The sole of a walking machine's foot carries a metal-search head and stands on it too. Six a year.

Datum: ankle axis at the sole's underside, z up.

- **Search head**, 6 mm high, as near the ground as possible: two flat rings, 62 to 76 mm and 34 to 46 mm in diameter, joined by an arm 6 mm wide. Its lead leaves upward at (−24, 24) through a 6 mm sleeve.
- **Above**: the foot plate at z = 12, with polyamide M4 screws coming down at (0, ±27).
- **Centre**: the ankle's nut, 18 mm across flats, hangs 6 mm below the foot plate. A socket 27 mm across must reach it from below.
- **Below**: a rubber tread, 80 mm across with a 28 mm hole in the middle, is glued on.

The foot carries 700 N, sometimes on its edge, on dry, stony soil. The head reacts to any metal near it.

A metal sole is ruled out beside the search head, and the sole must stay stiff with 700 N on its edge. Phenolic laminate does both and can be milled from plate, which suits six pieces.

The disc is 84 mm across and 12 mm thick. The head lies in grooves cut 6 mm deep from below, so only the tread separates it from the ground. The grooves have 0.4 mm of play on the diameter and leave a solid 6 mm above the head.

The outer wall is 3.8 mm thick, and 2.8 mm remains between the inner groove and the 28 mm hole for nut and socket. The M4 holes, 27 mm from the centre, fall in the land between the two rings.

The lead's hole opens straight into the outer groove. Averaged over the sole, 700 N gives only 0.14 MPa, so the edge load decides the wall and not the area.

The model, in build123d:

```python
"""Sole."""

import math
from build123d import *

LEAD_IN = 0.5
SOLE = (84, 12)
COIL = (62, 76, 6)
SOLE_SCREW = 27
PICKUP, COIL_LINK = (34, 46), 6  # the search head's inner coil, and the arm that joins it to the outer one
COIL_WAY = (-24, 24)
LEAD_SLEEVE = 6
SPANNER_HOLE = 28
X, Y, Z = Vector(1, 0, 0), Vector(0, 1, 0), Vector(0, 0, 1)
DOWN = (Align.CENTER, Align.CENTER, Align.MAX)


def at(x, y, z, way=Z, side=None):
    """A place whose z looks along way, and whose x along side."""
    return Location(Plane((x, y, z), side or (Y if abs(way.X) > 0.9 else X), way))


def circle(d, z, way=Z, count=4, start=0):
    return [Rot(0, 0, start + 360 / count * k) * at(d / 2, 0, z, way) for k in range(count)]


def drill(places, d, depth):
    with Locations(*places):
        Cylinder(d / 2, depth, align=DOWN, mode=Mode.SUBTRACT)


def stepped(z, outside, inside=((0, 0),), edge=LEAD_IN):
    """The half section of a round piece from z upward: steps of (diameter, length), with the outer corners chamfered."""
    top, sides = z + sum(length for _, length in outside), []
    for steps in (outside, inside):
        points, level = [], z
        for k, (d, length) in enumerate(steps, 1):
            points += [Vector(d / 2, level), Vector(d / 2, level := top if k == len(steps) else level + length)]
        sides.append(points)
    corners, outline = sides[0] + sides[1][::-1], []
    for a, b, c in zip(corners[-1:] + corners, corners, corners[1:] + corners[:1]):
        broken = edge and b.X and (b - a).cross(c - b).Z > 0 and min((a - b).length, (c - b).length) > 2.5 * edge
        outline += [b + (a - b).normalized() * edge, b + (c - b).normalized() * edge] if broken else [b]
    with BuildSketch(Plane.XZ) as half:
        Polygon(*outline, align=None)
    return half.sketch


def sole_screws(z):
    return circle(2 * SOLE_SCREW, z, count=2, start=90)


def head_outline(play=0):
    """The plan of the search head: two rings, and an arm between them under the lead."""
    with BuildSketch() as plan:
        for inner, outer in (COIL[:2], PICKUP):
            Circle((outer + play) / 2)
            Circle((inner - play) / 2, mode=Mode.SUBTRACT)
        with Locations(Vector(COIL_WAY).normalized() * (COIL[0] + PICKUP[1]) / 4):
            Rectangle((COIL[1] - PICKUP[1]) / 2, COIL_LINK + play, rotation=math.degrees(math.atan2(COIL_WAY[1], COIL_WAY[0])))
    return plan.sketch


height = COIL[2]
with BuildPart() as part:
    revolve(stepped(0, [SOLE]))
    extrude(head_outline(0.4), height, mode=Mode.SUBTRACT)
    drill(sole_screws(SOLE[1]), 4, SOLE[1])
    drill([at(*COIL_WAY, SOLE[1])], LEAD_SLEEVE, SOLE[1] - height)
    drill([at(0, 0, SOLE[1])], SPANNER_HOLE, SOLE[1])

result = part.part
```
